Design the driven belt pulley for a robot's forearm roll, 400 a year.

It screws to the end of a reducer's hollow input shaft. That end is 42 mm across and stands 6 mm out of the housing, with a 29 mm bore and six M3 threads, 6 mm deep, on a 35.5 mm circle. A tube, 27 mm outside, which turns only slowly, runs through the bore with cables in it, so keep the bore open.

The belt has 3 mm round teeth and is 9 mm wide. Its middle runs 5.65 mm beyond the shaft's end. The motor's pulley has 44 teeth and flanges on both sides; any ratio from 1 : 1 to 1.15 : 1 will do. The belt is endless and goes on last.

Four posts leave a 68 mm circle free, and a fixed plate stands 19 mm beyond the shaft's end. Peak torque is 2.1 N m, speed up to 5,500 rpm.

The screws and the open bore set the smallest tooth count. The 3.4 mm screw holes reach out to a radius of 19.45 mm. With 44 teeth the grooves would cut down to 19.3 mm and break into them. With 48 teeth the groove floor is at 21.2 mm and leaves 1.8 mm of metal, at a ratio of 1.09 : 1.

The blank is turned from 6061-T6, which keeps the fast input light, and the grooves are then milled. The belt pulls with only 2.1 / 0.0229 = 92 N.

A recess 42.02 mm across and 3 mm deep centres the pulley on the shaft's end. It stays inside the 3.5 mm thick flange, because under the teeth it would leave only 0.2 mm of wall.

The flange is 48 mm across and stands on the reducer's side only, so the belt slips on from the other; the motor's pulley guides it. The toothed face is 10.3 mm wide for the 9 mm belt.

The part in CadQuery (millimetres):

```python
"""J4 pulley."""

import math
import cadquery as cq

LEAD = 0.5  # lead-in chamfer of seats and spigots
CLEAR = {3: 3.4, 4: 4.5, 5: 5.5, 6: 6.6, 8: 9, 10: 11, 12: 13, 16: 18}
J4_WAVE = {"bore": 29, "in_d": 42, "in_pcd": 35.5}
BELT_PITCH = 3
BELT_LAND = 0.38
LARGE_TEETH = 48
GROOVE_D = 2
GROOVE_DEPTH = 1.3
PULLEY_FACE = 10.3
PULLEY_FLANGE_D = 48


def pitch_r(teeth):
    return teeth * BELT_PITCH / (2 * math.pi)


PULLEY_R = pitch_r(LARGE_TEETH) - BELT_LAND
J4_RIM = 3.5
J4_RECESS = 3


def pulley_blank(wave, rim, recess):
    """The teeth stand on z = 0, the flange lies below."""
    seat_r = (wave["in_d"] + 0.02) / 2
    bore_r = wave["bore"] / 2
    floor = recess - rim
    outside = [(PULLEY_FLANGE_D / 2, -rim), (PULLEY_FLANGE_D / 2, 0), (PULLEY_R, 0), (PULLEY_R, PULLEY_FACE)]
    inside = [
        (seat_r + LEAD, -rim),
        (seat_r, -rim + LEAD),
        (seat_r, floor),
        (bore_r + LEAD, floor),
        (bore_r, floor + LEAD),
        (bore_r, PULLEY_FACE - LEAD),
        (bore_r + LEAD, PULLEY_FACE),
    ]
    return (
        cq.Workplane("XZ")
        .polyline(outside + inside[::-1])
        .close()
        .revolve(360, (0, 0, 0), (0, 1, 0))
        .faces(">Z")
        .workplane(origin=(0, 0, 0))
        .polarArray(wave["in_pcd"] / 2, 0, 360, 6)
        .hole(CLEAR[3])
    )


def grooves(teeth):
    """Round-bottomed grooves."""
    floor = pitch_r(teeth) - BELT_LAND - GROOVE_DEPTH
    return (
        cq.Workplane("XY")
        .polarArray(floor + GROOVE_D, 0, 360, teeth)
        .slot2D(2 * GROOVE_D, GROOVE_D)
        .extrude(PULLEY_FACE)
    )


result = pulley_blank(J4_WAVE, J4_RIM, J4_RECESS).cut(grooves(LARGE_TEETH))
```
